After the elbow servo of a desktop robot arm has been laid into the upper arm with its horn on, this piece closes over it and holds its front. Measure x from the shoulder axis, with the elbow at 183.5, and y along the axes. The servo's front flange and the arm's seat are both at y 13. The flange has M2.5 threads at x 147.5, z ±8.5 and x 187.7, z ±15, and four spare ones at x 153.7 and 170.7, z ±15; its cap is 24 mm wide, runs from x 151 to 195 and rises to y 17.75. The arm offers M3 threads at x 108 and 127 on the centre line, and its own outer face, at y 19.5, ends at x 96. The 22 mm horn turns at the elbow, and the forearm sweeps past at y 21, with a rim round the horn, 25 mm across, that comes in to y 20. Leads 2.6 mm thick run along the outside and must be tied down. The elbow holds 0.6 N m. It works indoors, and 20 are made a year.

There are 8 mm between the flange and the forearm's sweep. The plate uses 6.5 mm of them, which makes it flush with the arm's face and leaves 1.5 mm of air, or 0.5 mm at the rim round the horn.

- A pocket 5 mm deep takes the servo's cap. The M2.5 screws grip 5 mm of plastic, and their heads are sunk. The four spare threads get no screws, and stay within reach through plain 3.4 mm holes.
- The bore for the horn is 23.5 mm, 0.75 mm clear all round.
- The M3 screws grip 4 mm in counterbores, so that nothing stands in the way of the leads.
- It is 40 mm wide over the servo and narrows to 21 mm where it meets the arm, since only the two M3 screws need room there.
- Two U-shaped tunnels under the outer face take cable ties, one for a single lead and one for a pair.

It is a light PLA print with the outer face on the bed, since weight here loads the shoulder.

The model, in build123d:

```python
"""Upper arm plate."""

from build123d import *

DECK_Z = 46
SERVO_NOSE = 11.5
SERVO_FLANGE = 13
SERVO_FACE = 17.75
SERVO_CAP_W = 24
SERVO_CAP_END = 32.5
SERVO_ROWS, SERVO_ACROSS = (-4.2, 12.8, 29.8), 30
SERVO_END_ROW, SERVO_END_ACROSS = 36, 17
ROW_HOLES = [[(x, s * SERVO_ACROSS / 2) for s in (-1, 1)] for x in SERVO_ROWS]
END_HOLES = [(SERVO_END_ROW, s * SERVO_END_ACROSS / 2) for s in (-1, 1)]
SCREWED, SPARE = ROW_HOLES[0] + END_HOLES, ROW_HOLES[1] + ROW_HOLES[2]
SERVO_PLAY = 0.25
SERVO_POCKET = SERVO_FACE + SERVO_PLAY  # the floor of the caps' pockets, and the seat of the flange screws
HORN_D = 22
HORN_FACE = 21
WIRE_D = 1.3
TIE_W = 2.5
TIE_T = 1
TIE_BAR_T = 1.6
PLAY = 0.3
M25_HOLE = 2.8
M25_HEAD = 5.2
M3_HOLE = 3.4
M3_HEAD = 6.4
M3_GRIP = 4
UPPER_L = 183.5
PLATE_HALF, PLATE_T, PLATE_END, PLATE_R = 20, 6.5, 16, 12
PLATE_OUT = SERVO_FLANGE + PLATE_T
STRAP_T = 5.5
STRAP_OUT = HORN_FACE + STRAP_T
UPPER_HEEL = 14
UPPER_WAIST = 10.5
UPPER_NARROWS = (36, 72)
UPPER_WIDENS = (104, 156)
UPPER_COVER_X, UPPER_SCREWS = 96, (108, 127)
DECK_TIES, DECK_TIE_Y, CHEEK_TIES, CHEEK_TIE_Z = (-55, -64), 56, (5.5, -4.5), -15
SHOULDER_TIE, WAIST_TIE, PLATE_TIES = (44, 11), (84, -2), ((117.5, 5), (147, 0))
STRAP_TIE_X, FORE_TIE_X, ROLL_TIE_X, PALM_TIE, PALM_TIE_PAD = 20, 62, 48, (76, 3), 1.5
PALM_HALF = 28.5
UP = (Align.CENTER, Align.CENTER, Align.MIN)


def frame(origin, x_dir, z_dir):
    return Plane(origin, x_dir=x_dir, z_dir=z_dir).location


TO_FAR = Rot(-90, 0, 0)
ELBOW_SEAT = frame((UPPER_L, 0, 0), (-1, 0, 0), (0, 1, 0))
TIE_SEATS = [
    *[("Shell left", leads, frame((x, DECK_TIE_Y, DECK_Z), (0, -1, 0), (0, 0, 1))) for leads, x in enumerate(DECK_TIES, 1)],
    *[("Shoulder bracket", leads, frame((x, STRAP_OUT, CHEEK_TIE_Z), (0, 0, 1), (0, 1, 0))) for leads, x in enumerate(CHEEK_TIES, 1)],
    *[("Upper arm", leads, Pos(SHOULDER_TIE[0], PLATE_OUT, side * SHOULDER_TIE[1]) * TO_FAR) for leads, side in ((1, -1), (1, 1), (2, 0))],
    ("Upper arm", 2, Pos(WAIST_TIE[0], PLATE_OUT, WAIST_TIE[1]) * TO_FAR),
    *[("Upper arm plate", leads, Pos(x, PLATE_OUT, z) * TO_FAR) for leads, (x, z) in enumerate(PLATE_TIES, 1)],
    ("Forearm side", 2, Pos(STRAP_TIE_X, STRAP_OUT, 0) * TO_FAR),
    ("Forearm side", 1, Pos(FORE_TIE_X, PLATE_OUT, 0) * TO_FAR),
    *[("Wrist strap", 1, Pos(x, STRAP_OUT, 0) * TO_FAR) for x in (STRAP_TIE_X, ROLL_TIE_X)],
    ("Gripper housing", 1, Pos(PALM_TIE[0], PALM_HALF + PALM_TIE_PAD, PALM_TIE[1]) * TO_FAR),
]


def turned(*outline):
    """A solid of revolution about z from (radius, z) corners."""
    with BuildPart() as body:
        with BuildSketch(Plane.XZ):
            Polygon(*outline, align=None)
        revolve(axis=Axis.Z)
    return body.part


def counterbore(hole, head, start, seat, top):
    """A screw's room along z: its clearance hole from start, its head's from seat to top."""
    return turned((0, start), (hole / 2, start), (hole / 2, seat), (head / 2, seat), (head / 2, top), (0, top))


def cap_outline():
    """The room for a servo's cap, on its flange."""
    with BuildSketch(Plane.XY.offset(SERVO_FLANGE)) as outline:
        with Locations(((SERVO_CAP_END - SERVO_NOSE) / 2, 0)):
            RectangleRounded(SERVO_CAP_END + SERVO_NOSE + 2 * SERVO_PLAY, SERVO_CAP_W + 2 * SERVO_PLAY, 3)
    return outline.sketch


def servo_seat(bore, screwed, spare=(), top=PLATE_OUT):
    """What a plate on a servo's flange loses: a pocket for the cap, a bore at the axis, and the screws' holes."""
    with BuildPart() as seat:
        extrude(cap_outline(), amount=SERVO_POCKET - SERVO_FLANGE)
        with Locations((0, 0, SERVO_FLANGE)):
            Cylinder(bore / 2, top - SERVO_FLANGE, align=UP)
        for place in screwed:
            with Locations(place):
                add(counterbore(M25_HOLE, M25_HEAD, SERVO_FLANGE, SERVO_POCKET, top))
        for x, y in spare:
            with Locations((x, y, SERVO_FLANGE)):
                Cylinder(M3_HOLE / 2, top - SERVO_FLANGE, align=UP)
    return seat.part


def tie_bar(leads):
    """The width of the bar under a tie: leads lie side by side, their wires two by two."""
    return 2 * WIRE_D * leads + 0.2


def tie_ways(piece):
    """U-shaped tunnels under the piece's face, for its cable ties."""
    gap = TIE_T + 2 * PLAY
    with BuildPart() as tunnels:
        for leads, seat in [entry[1:] for entry in TIE_SEATS if entry[0] == piece]:
            with BuildSketch(Plane(seat * Plane.YZ.location)) as section:
                Rectangle(tie_bar(leads) + 2 * gap, TIE_BAR_T + gap, align=(Align.CENTER, Align.MAX))
                fillet(section.vertices().group_by(Axis.Y)[0], gap)
                Rectangle(tie_bar(leads), TIE_BAR_T, align=(Align.CENTER, Align.MAX), mode=Mode.SUBTRACT)
            extrude(amount=TIE_W / 2 + PLAY, both=True)
    return tunnels.part


def blend(start, end):
    """An S curve that leaves and arrives along x."""
    middle = (start[0] + end[0]) / 2
    return Bezier(start, (middle, start[1]), (middle, end[1]), end)


def upper_outline(inset=0.0):
    wide, narrow, end = PLATE_HALF - inset, UPPER_WAIST - inset, UPPER_L + PLATE_END
    with BuildSketch(Plane.XZ) as outline:
        with BuildLine():
            Polyline((-UPPER_HEEL, 0), (-UPPER_HEEL, wide), (UPPER_NARROWS[0], wide))
            blend((UPPER_NARROWS[0], wide), (UPPER_NARROWS[1], narrow))
            Line((UPPER_NARROWS[1], narrow), (UPPER_WIDENS[0], narrow))
            blend((UPPER_WIDENS[0], narrow), (UPPER_WIDENS[1], wide))
            Polyline((UPPER_WIDENS[1], wide), (end, wide), (end, 0))
            mirror(about=Plane.XZ)
        make_face()
        fillet([v for v in outline.vertices() if abs(v.Y) > 1 and not 0 < v.X < UPPER_L], PLATE_R)
    return outline.sketch


with BuildPart() as plate:
    extrude(Pos(0, SERVO_FLANGE, 0) * upper_outline(), amount=PLATE_T, dir=(0, 1, 0))
    split(bisect_by=Plane.YZ.offset(UPPER_COVER_X + PLAY), keep=Keep.TOP)
    with Locations(ELBOW_SEAT):
        add(servo_seat(HORN_D + 1.5, SCREWED, SPARE), mode=Mode.SUBTRACT)
    with Locations(*[Pos(x, 0, 0) * TO_FAR for x in UPPER_SCREWS]):
        add(counterbore(M3_HOLE, M3_HEAD, SERVO_FLANGE, SERVO_FLANGE + M3_GRIP, PLATE_OUT), mode=Mode.SUBTRACT)
    add(tie_ways("Upper arm plate"), mode=Mode.SUBTRACT)

result = plate.part
```
